Ceiling-hung monitors ride on a boom, and this lower member of its parallelogram keeps them upright as the boom moves between 6° above level and 32° below. It joins two 16 mm pins, 520 mm apart, each in a slot 20.2 mm wide. In the fixed end's slot a gas spring has its eye, 28 mm in diameter, 30 mm directly above the pin. A user may push the monitors' handle with 200 N, 765 mm below the boom's end; at the lowest position the two members are 78 mm apart, so the member carries 2.0 kN, pulling or pushing. It works indoors under a cover. 80 a year.

Load hardly matters here; space does. The spring's eye stays 30 mm from the pin at every angle, so the two 28 mm eyes clear each other by 2 mm. With the boom down, the spring's eye lies behind the pin, away from the shank. It comes over the shank only as the boom rises: at 6° up its centre is 30 x cos 6° = 29.8 mm from the link's centre line. A straight bar 28 mm deep with round ends would still clear it, by 1.8 mm. The shank is 20 mm deep, which clears the eye by 5.8 mm and saves 0.6 kg, and it swells to 28 mm only round the pins.

That dog-bone outline is milled from bright-drawn S235 flat bar, 30 x 20 mm. Hot-rolled plate may be several tenths too thick to enter the slots; drawn bar is 19.87 to 20 mm thick, which once zinc-plated leaves 0.09 to 0.155 mm of play each side and so guides the link. The holes are drilled and reamed in a jig, because their 520 mm spacing keeps the monitors level. They are reamed to 16.05 mm, since the zinc plating that follows, 0.01 mm thick, brings them to the 16.03 mm drawn.

Beside a pin 2.0 kN gives 8 MPa. In compression Euler's formula gives 102 kN, but that is 255 MPa in the shank, above the steel's yield of 235 MPa. By Johnson's formula the link would buckle near 72 kN, still far above the load.

CAD program (FreeCAD, mm):

```python
"""Boom link."""

import math
import FreeCAD as App
import Part
from FreeCAD import Vector

BOOM_L = 520
LINK_T = 20
EYE_R = 14
PIN_D = 16

half = LINK_T / 2
neck = math.sqrt(EYE_R**2 - half**2)  # where the bar's sides meet the eyes

a = Vector(neck, -half, -half)
b = Vector(BOOM_L - neck, -half, -half)
c = Vector(BOOM_L - neck, -half, half)
d = Vector(neck, -half, half)

profile = Part.Wire([
    Part.LineSegment(a, b).toShape(),
    Part.Arc(b, Vector(BOOM_L + EYE_R, -half, 0), c).toShape(),
    Part.LineSegment(c, d).toShape(),
    Part.Arc(d, Vector(-EYE_R, -half, 0), a).toShape(),
])
link = Part.Face(profile).extrude(Vector(0, LINK_T, 0))

for x in (0, BOOM_L):
    pin_hole = Part.makeCylinder((PIN_D + 0.03) / 2, LINK_T + 2, Vector(x, -half - 1, 0), Vector(0, 1, 0))
    link = link.cut(pin_hole)

result = link
Part.show(result)
```
